- Holds and seals the pane in front of a depth camera in a vehicle's nose. One per vehicle, 12 a year.
- Datum: window centre on the flat outer face of the nose.
- Pane: polycarbonate, 108 × 32 × 4 mm, corners 5 mm. Behind it lies a flat rubber seal of the same outline, 2.5 mm thick, to be squeezed to 2 mm.
- Clear view needed: 96 × 22 mm, like the opening in the wall.
- Wall: aluminium, 10 mm, must not be pierced outside the opening. The camera's own M4 threads enter it from inside at 64 mm left and right, on the centreline.
- Below, another fitting begins 31 mm from the centre; above, the wall bends at 47 mm.
- IP67, stones, -25 to +70 °C.

The seal only works if it is squeezed by the same amount all round, so the frame sets the squeeze itself. Its recess is 6 mm deep: 4 for the pane and 2 for the seal. Tightened down, the frame lands metal to metal on the wall.

Twelve a year suits milling from 6061 plate on both faces, then black anodising. The frame is 146 × 50 × 9 mm. A 3 mm lip holds the pane, overlapping it by 6 mm at the ends and 5 mm above and below. The recess is 1 mm larger than the pane, because polycarbonate grows more than aluminium.

Ten M4 screws go into blind threads, none more than 36 mm from the next, so the slim frame can't bow off the seal. The end pairs sit 16 mm above and below the centreline, clear of the camera's threads.

CAD program (build123d, mm):

```python
"""Window frame."""

from build123d import *

SIDES = (-1, 1)
CLEAR = {3: 3.4, 4: 4.5, 5: 5.5, 6: 6.6, 8: 9, 10: 11, 12: 13.5, 20: 21, 30: 33}
PORT_T = 9
PANE_T = 4
PANE_GAP = 2
WINDOW = (146, 50)
WINDOW_SIGHT = (96, 22)
WINDOW_PANE = (108, 32)
WINDOW_SCREWS = [(x, s * y) for x, y in ((-65, 16), (-36, 20.5), (0, 20.5), (36, 20.5), (65, 16)) for s in SIDES]

with BuildPart() as frame:
    with BuildSketch():
        RectangleRounded(*WINDOW, 10)
        RectangleRounded(*WINDOW_SIGHT, 5, mode=Mode.SUBTRACT)
    extrude(amount=PORT_T)
    with BuildSketch():
        RectangleRounded(WINDOW_PANE[0] + 1, WINDOW_PANE[1] + 1, 5.5)
    extrude(amount=PANE_T + PANE_GAP, mode=Mode.SUBTRACT)
    with Locations(*WINDOW_SCREWS):
        Hole(CLEAR[4] / 2)

result = frame.part
```
